This part closes the lower end of an outdoor wall charger and ties its front cover to its housing, against 20 J blows at −25 to +40 °C. Measured from the wall and the centre line, cover and housing end in one plane that rises 31 mm over its 73 mm depth, 211 mm wide in front and 128 mm at the wall, with vertical pilot holes for 2.9 mm screws in the cover at ±100.6 mm, 52 mm out, and in the housing at ±90 mm, 27 mm out. A gland 34.6 mm across corners, 45 mm left and 35 mm out, hangs 6 mm through that plane with its 16 mm cable already fitted; on some of the 20,000 sites a year a 16 mm supply cable also runs up the wall, which may be rough, 33 mm right and 20 mm out.

Both cables are in place before this cap goes on, so it has to pass them from the front. A hole of about 38.5 mm clears the gland's corners by nearly 2 mm, and a slot about 17 mm wide runs from it to the rear edge, so the cap slips over the 16 mm cable.

The supply cable is there only on some sites. Its opening is therefore closed by a panel 1.1 mm thick, which the electrician cuts out. The panel is 22 mm wide and also reaches the rear edge.

The cap is a raked plate 2.8 mm thick, with two recesses 3.7 mm deep in its underside. The rake is 23°, and a screw head would bear on one side only, so each of the four screws gets a level seat 6.2 mm across. The rear edge stays 1.5 mm off the wall to clear rough plaster.

Flame-retardant polycarbonate stays tough in the cold, and injection moulding forms slot, panel and seats in one shot.

The model, in FreeCAD:

```python
"""Bottom cap. x to the right of the centre line, y up, z out of the wall; cover and housing end in the plane that leaves the wall at y = 3."""

import FreeCAD as App
import Part
from FreeCAD import Vector
from math import radians, tan

CLEAR = 3.4
CABLE_D = 16
WIDTH = 211
DEPTH = 73
RAKE = 31
CORNER = 14
SLOPE = RAKE / DEPTH
BACK_HALF = 64
SEAM = 34
WALL = 3
TUB_LOW = 42
WALL_GAP = 1.5
PORT_X, PORT_Z, LUG_X, LUG_Z = 100.6, 52, 90, 27  # screws of the end caps
GLAND_X = -45
GLAND_Z = 35
SUPPLY_X = 33
SUPPLY_Z = 20


def peg(d, z0, z1, draft):
    """Round, d across at z0, drafted toward z1."""
    height = abs(z1 - z0)
    base, direction = Vector(0, 0, z0), Vector(0, 0, z1 - z0)
    if not draft:
        return Part.makeCylinder(d / 2, height, base, direction)
    return Part.makeCone(d / 2, d / 2 - height * tan(radians(draft)), height, base, direction)


def outline(w, h, r, z):
    x, y = w / 2, h / 2
    if not r:
        return Part.makePolygon([Vector(a, b, z) for a, b in ((x, y), (-x, y), (-x, -y), (x, -y), (x, y))])
    centres = [(x - r, y - r, 0), (r - x, y - r, 90), (r - x, r - y, 180), (x - r, r - y, 270)]
    arcs = [Part.makeCircle(r, Vector(a, b, z), Vector(0, 0, 1), turn, turn + 90) for a, b, turn in centres]
    edges = []
    for arc, following in zip(arcs, arcs[1:] + arcs[:1]):
        edges += [arc, Part.makeLine(arc.Vertexes[-1].Point, following.Vertexes[0].Point)]
    return Part.Wire(edges)


def pad(w, h, r, z0, z1, draft):
    """Rectangular, w x h at z0, drafted toward z1."""
    inset = abs(z1 - z0) * tan(radians(draft))
    end = outline(w - 2 * inset, h - 2 * inset, r - inset if r else 0, z1)
    return Part.makeLoft([outline(w, h, r, z0), end], True, True)


def prism(points, direction):
    return Part.Face(Part.makePolygon(points + points[:1])).extrude(direction)


def raked(y0, y1):
    """The layer between two raked planes that leave the wall at y0 and y1."""
    corners = ((y0, -60), (y1, -60), (y1, 140), (y0, 140))
    return prism([Vector(-400, y + z * SLOPE, z) for y, z in corners], Vector(800, 0, 0))


def downward(x, y, z):
    return App.Placement(Vector(x, y, z), App.Rotation(Vector(1, 0, 0), 90)).toMatrix()


BOTTOM_SEATS = [downward(s * x, z * SLOPE + 0.2, z) for x, z in ((PORT_X, PORT_Z), (LUG_X, LUG_Z)) for s in (-1, 1)]
OUTLET = downward(GLAND_X, TUB_LOW, GLAND_Z)


def column():
    """The enclosure's plan as an upright bar: round in front, chamfered behind."""
    half = WIDTH / 2
    side = [(BACK_HALF, 0), (half, SEAM - 2), (half, DEPTH)]
    points = side + [(-x, z) for x, z in side[::-1]]
    bar = prism([Vector(x, -400, z) for x, z in points], Vector(0, 800, 0))
    front = [e for e in bar.Edges if e.BoundBox.YLength > 1 and e.CenterOfMass.z > DEPTH - 0.01]
    return bar.makeFillet(CORNER, front)


def end_cap(y, seats):
    cap = column().common(raked(y, y + WALL))
    cap = cap.common(Part.makeBox(800, 800, 200, Vector(-400, -400, WALL_GAP)))
    for seat in seats:  # level seats for the screw heads
        cap = cap.fuse(peg(6.2, 0, -1.3, 0).transformed(seat))
        cap = cap.cut(peg(6.2, 0, 3, 0).transformed(seat))
        cap = cap.cut(peg(CLEAR, 1, -6, 0).transformed(seat))
    return cap.removeSplitter()


def knock_out():  # leaves a thin panel, which is cut out for a surface supply cable
    block = pad(22, 2 * SUPPLY_Z + 22, 10, -20, 0, 1).transformed(downward(SUPPLY_X, 0, 0))
    return block.common(raked(1.2, WALL + 1))


recesses = [(32, 41, 102, 14), (-82, 48, 20, 14)]  # x, z, width, depth
p = end_cap(0, BOTTOM_SEATS)
for x, z, w, d in recesses:
    for more, y0, y1 in ((5, 1, 4 + WALL), (0, -1, 4)):
        block = pad(w + more, d + more, 4 + more / 2, 8, -16, 2).transformed(downward(x, z * SLOPE, z))
        block = block.common(raked(y0, y1))
        p = p.fuse(block) if more else p.cut(block)
p = p.cut(peg(39, TUB_LOW, 0, 1).transformed(OUTLET))
slot = pad(CABLE_D + 1.5, 2 * GLAND_Z, 0, 0, -TUB_LOW, 1)
p = p.cut(slot.transformed(downward(GLAND_X, 0, 0)))  # the cap slips on to the fitted cable
p = p.cut(knock_out())

result = p.removeSplitter()
Part.show(result)
```
